- Makes a small fan draw its air through the fins of two speed controllers, and not from around them. One per drone, 100 a year.
- Datum: the fan's centre, on the floor of a bay 24 mm high. The nose is toward -y.
- Fan: 30 x 30 x 10 mm, 28 mm bore, blowing down through the floor, about 5 m³/h. Its two M3 screws come up through it at (-12, -12) and (12, 12).
- Behind it, from y = 16, stand the controllers, 22 mm high with fins on top. Between them is a gap 12 mm wide.
- Ahead of it, at y = -16, two metal blocks leave an opening of 41 mm to the nose.
- The fan's lead, 1.6 mm thick, leaves forward at x = 6, just under the fan's top.
- The controllers reach about 100 °C at worst; the air from them is cooler.

Air takes the easy way, and here there are two: from the open nose, and down the gap between the controllers. One piece can shut both if it sits on the fan.

A plate, 30.6 mm square with a 28 mm hole, lies on top and shares the fan's two screws. At its front edge a wall, 39 mm wide and 23.4 mm high, fills the opening to the nose with about 1 mm to spare at each side. At its rear edge a tab, 12 mm wide, rises from the fan's top nearly to the bay's roof and covers the gap. What is left open is the way through the fins and the narrow gaps round them.

A 2.2 mm notch, open at the bottom, lets the wall drop over the fan's lead.

There is no load, so everything is 1.2 mm thick. PA12 keeps its shape in the warm air, and printing makes the three walls in one piece.

The part in CadQuery (millimetres):

```python
"""Fan baffle. Lies on the fan, and walls off the nose and the gap between the front controllers, so that the fan draws through their fins."""

import cadquery as cq

PRINTED_HOLE = {2.5: 3, 3: 3.5, 4: 4.6}          # clearance holes in printed pieces, by screw size
BLOCK_H = 24
ESC_X = 20
ESC_W = 28
FAN_W = 30
FAN_H = 10
FAN_BORE = 28
FAN_HOLES = [(-12, -12), (12, 12)]
BAFFLE_W, BAFFLE_T, BAFFLE_PLAY, BAFFLE_NOTCH, FAN_LEAD_X = 39, 1.2, 0.3, 2.2, 6   # shuts the duct between the front root blocks

wall_y = -FAN_W / 2 - BAFFLE_PLAY
plate = (
    cq.Workplane("XY", origin=(0, 0, FAN_H))
    .rect(FAN_W + 2 * BAFFLE_PLAY, FAN_W + 2 * BAFFLE_PLAY)
    .circle(FAN_BORE / 2)
    .pushPoints(FAN_HOLES)
    .circle(PRINTED_HOLE[3] / 2)
    .extrude(BAFFLE_T)
)
notch = (
    cq.Workplane("XZ", origin=(FAN_LEAD_X, wall_y, 0))
    .slot2D(2 * FAN_H, BAFFLE_NOTCH, 90)
    .extrude(BAFFLE_T)
)
wall = (
    cq.Workplane("XZ", origin=(0, wall_y, BLOCK_H / 2))
    .rect(BAFFLE_W, BLOCK_H - 2 * BAFFLE_PLAY)
    .extrude(BAFFLE_T)
    .cut(notch)
)
tab = (
    cq.Workplane("XY", origin=(0, -wall_y - BAFFLE_T, FAN_H))
    .box(2 * ESC_X - ESC_W, BAFFLE_T, BLOCK_H - BAFFLE_PLAY - FAN_H, centered=(True, False, False))
)

result = plate.union(wall).union(tab)
```
